A robot's quick changer pushes a nose into the tool and spreads steel balls to lock it. This insert is what the balls pull on, thousands of times, in coolant splash. Heights are below the coupling face.

- Robot's nose: 38 mm guide, then a 33.5 mm throat; balls lock under a 45° shoulder between 12 and 15 mm.
- Carrier ring: 64 mm recess with a shoulder at 8.5 mm, then 46 mm clear to 15.5 mm.
- Four M5 cap screws on a 63 mm circle at 0°, 90°, 180° and 270°, heads seated 6 mm down, partly on the ring.
- Two 8 mm robot pins on a 66 mm circle at 135° and 315° locate in the ring and must not touch this part.
- One 3 mm dowel at radius 27.5 mm, 160°, stands 4 mm up from the shoulder and sets the angle.
- Tilting moment from the loaded tool: 14 N·m; 200 a year.

Balls press on small spots, so the race has to be hard, and splashes call for stainless. Steel 420 gives both. The part is turned from both ends with stock left, notched, hardened and ground.

The bore guides the nose at 38 mm, narrows by a cone to the 33.5 mm throat, and opens again at 45° to 39.5 mm at the bottom. A 45.6 mm neck leaves 6 mm of wall at the throat and about 2.5 mm at the race's lower edge.

The flange is 63.96 mm across, a close slip fit in the ring. Under the screw heads 2.5 mm of it remains, so they clamp it straight onto the shoulder. Notches of 8.4 mm stay clear of the pins, helped by the dowel in its 3.1 mm hole. Inside corners under the flange and at the screw seats have 0.5 mm radii, because sharp ones invite cracks in hardening.

CAD program (CadQuery, mm):

```python
"""Locking insert."""

import math
import cadquery as cq

CLEARANCE = {2: 2.4, 3: 3.4, 4: 4.5, 5: 5.5}
DRILL_POINT = 0.3  # height of a 118 degree point, in diameters
SMALL_DOWEL_DEPTH = 4.5
LEAD_IN = 0.3
ROOT_R = 0.5  # inside corners of hardened pieces
RING_EDGE = 0.5
RING_TURN = 45  # the robot's pins lie this many degrees clockwise from the screws at 0 and 180
RING_PCD, RING_CBORE, RING_CBORE_DEPTH = 63, 9, 6  # each head lies flat on one seat, half in the ring and half in the insert
LOCATOR_PCD = 66
INSERT_D, INSERT_PLAY = 64, 0.04
INSERT_FLANGE, INSERT_H, INSERT_NECK = 8.5, 15, 45.6
INSERT_BORE = [(23.3, 0), (20, -0.3), (19, -1.3), (19, -5.5), (16.75, -9), (16.75, -12)]  # radius, height: dish, lead-in, guide, cone, throat
RACE_D = 39.5  # the master's balls lock under this 45 degree cone
LOCATOR_NOTCH = 8.4  # stays clear of the master's pins however the insert lies on its dowel
CLOCK_PCD, CLOCK_ANGLE, CLOCK_HOLE = 55, 160, 3.1  # the dowel that clocks the insert


def polar(radius, angle):
    return radius * math.cos(math.radians(angle)), radius * math.sin(math.radians(angle))


RING_HOLES = [polar(RING_PCD / 2, a) for a in range(0, 360, 90)]
LOCATORS = [polar(LOCATOR_PCD / 2, a - RING_TURN) for a in (0, 180)]
CLOCK_DOWEL = polar(CLOCK_PCD / 2, CLOCK_ANGLE)


def turned(profile):
    """A turned body about z from its half section: corners (radius, z)."""
    return cq.Workplane("XZ").polyline(profile).close().revolve(360, (0, 0, 0), (0, 1, 0))


def flat_hole(d, depth, lead):
    return turned([(0, 0), (d / 2 + lead, 0), (d / 2, -lead), (d / 2, -depth), (0, -depth)])


def drilled_hole(d, depth, lead):
    return turned([(0, 0), (d / 2 + lead, 0), (d / 2, -lead), (d / 2, -depth), (0, -depth - DRILL_POINT * d)])


def circles(body, radius, z):
    """The round edges of this radius at this height."""
    return body.edges("%CIRCLE").filter(
        lambda edge: abs(edge.radius() - radius) < 0.01 and abs(edge.Center().z - z) < 0.01
    )


INSERT_R = (INSERT_D - INSERT_PLAY) / 2
INSERT_OUTSIDE = [(INSERT_R - LEAD_IN, 0), (INSERT_R, -LEAD_IN), (INSERT_R, RING_EDGE - INSERT_FLANGE), (INSERT_R - RING_EDGE, -INSERT_FLANGE),
                  (INSERT_NECK / 2, -INSERT_FLANGE), (INSERT_NECK / 2, RING_EDGE - INSERT_H), (INSERT_NECK / 2 - RING_EDGE, -INSERT_H)]
INSERT_INSIDE = INSERT_BORE + [(RACE_D / 2, -INSERT_H)]

part = turned(INSERT_OUTSIDE + INSERT_INSIDE[::-1])
part = circles(part, INSERT_NECK / 2, -INSERT_FLANGE).fillet(ROOT_R)

part = (
    part.copyWorkplane(cq.Workplane("XY"))
    .pushPoints(RING_HOLES)
    .cboreHole(CLEARANCE[5], RING_CBORE, RING_CBORE_DEPTH)
)
part = circles(part, RING_CBORE / 2, -RING_CBORE_DEPTH).fillet(ROOT_R)

for x, y in LOCATORS:
    part = part.cut(flat_hole(LOCATOR_NOTCH, INSERT_H, LEAD_IN).translate((x, y, 0)))

part = part.cut(
    drilled_hole(CLOCK_HOLE, SMALL_DOWEL_DEPTH, LEAD_IN)
    .rotate((0, 0, 0), (1, 0, 0), 180)
    .translate((*CLOCK_DOWEL, -INSERT_FLANGE))
)

result = part
```
